Behind a small rover's tray, one part carries the castor and two bump switches and takes the blow when the rover backs into a wall.

Datum: x 0 at the centre; y 0 at the tray's rear face, backward positive; z 0 at the castor plate's top.
- A wooden rail spans y 0 to 20. Its underside, at z 1, has a recess 60.6 wide with its roof at z 6. 3x16 screws go up into it at (±20, 7).
- Castor: 40 mm square plate centred at y 32, M3 holes 30 x 30, load 8.5 N.
- Switches hang below z 0 on M3 screws at (±38, 44.1) and (±62.1, 39.9).
- Their levers pivot at (±36.5, 47.9), are 59.4 long and point outward, with their rear faces 0.9 behind the pivots' line. They lean back 23.5° when free, switch at 15° and are home at 11.2°.
- Rover: 2.9 kg at 0.48 m/s. A flat wall must work the switches first, and mustn't force the levers far past home.
- Quantity: one a year.

The recess's roof and the castor's plate are 6 mm apart, so the part is a flat plate of 6 mm plywood, routed in one outline.

A middle strip 60 mm wide fits the recess and runs back to y 60. There the levers' tips have switched with 4 mm to spare and are within 0.4 mm of home, so the strip's end meets a square wall and takes the blow.

Two wings carry the switches and reach x ±95, where the pressed tips lie. Their rear edges slope at 11.2°, the angle of the pressed lever. A wall that comes at a slant meets only the wings' rounded tips, which take the blow. At a slant of 30° the lever's tip is then 2.3 mm past home, a slight bend for so long a lever. The wings begin 3 mm behind the rail, with 3 mm radii in the corners.

The castor's front screws lie under the rail, so the M3 heads are countersunk flush with the top. The two rail screws are countersunk from below, ahead of the castor's plate.

The model, in build123d:

```python
"""Castor mount."""

from math import radians, tan
from build123d import *

LENGTH = 266
WOOD_3 = (3.2, 6.2, 2.0)
M3_CLEAR = 3.4
M3_SINK = 6.9
REAR_RAIL_D = 20
MOUNT_W, MOUNT_L, MOUNT_T, MOUNT_SCREW_X, MOUNT_SCREW_Y = 60, 60, 6, 20, 7
WING_SPAN, WING_Y, MOUNT_R = 190, 42, 3  # the mount's wings carry the bump switches and reach to their levers' tips
WING_FRONT, WING_BACK = REAR_RAIL_D + MOUNT_R, 52  # their edges at the root
CASTOR_Y = 298
CASTOR_HOLES = 30
BUMP_X, BUMP_Y, BUMP_TURN = 50, LENGTH + WING_Y, 15
BUMP_HOLES = ((-11.1, 5.15), (11.1, -5.15))
BUMP_FREE = 8.5
BUMP_SWING = 12.3
WING_RAKE = BUMP_TURN + BUMP_FREE - BUMP_SWING  # a wing's rear edge runs parallel to the pressed lever, which hangs below the plate
BUMP_SCREWS = [(s * (BUMP_X + p.X), BUMP_Y + p.Y) for s in (1, -1) for p in (Vector(hole).rotate(Axis.Z, BUMP_TURN) for hole in BUMP_HOLES)]
CASTOR_SCREWS = [(i * CASTOR_HOLES / 2, CASTOR_Y + j * CASTOR_HOLES / 2) for i in (-1, 1) for j in (-1, 1)]
UP = (0, 0, 1)
DOWN = (0, 0, -1)
LEFT = (1, 0, 0)
RIGHT = (-1, 0, 0)
BACK = (0, 1, 0)


def at(x, y, z, up=UP, along=None):
    """A place whose z axis points `up` and whose x axis points `along`."""
    return Location(Plane((x, y, z), x_dir=along or (BACK if up in (LEFT, RIGHT) else LEFT), z_dir=up))


tip = WING_SPAN / 2
wing = [(tip, WING_FRONT), (tip, MOUNT_L), (tip - (MOUNT_L - WING_BACK) / tan(radians(WING_RAKE)), WING_BACK)]
with BuildPart() as mount:
    with BuildSketch() as cross:
        Rectangle(MOUNT_W, MOUNT_L, align=(Align.CENTER, Align.MIN))
        Polygon(*wing, *[(-x, y) for x, y in wing[::-1]], align=None)
        fillet(cross.vertices().filter_by_position(Axis.Y, REAR_RAIL_D, MOUNT_L), MOUNT_R)
    extrude(amount=MOUNT_T)
    with Locations(*[(x, y - LENGTH, MOUNT_T) for x, y in CASTOR_SCREWS + BUMP_SCREWS]):
        CounterSinkHole(M3_CLEAR / 2, M3_SINK / 2, MOUNT_T, 90)
    with Locations(*[at(s * MOUNT_SCREW_X, MOUNT_SCREW_Y, 0, DOWN) for s in (-1, 1)]):
        CounterSinkHole(WOOD_3[0] / 2, WOOD_3[1] / 2, MOUNT_T, 90)

result = mount.part
```
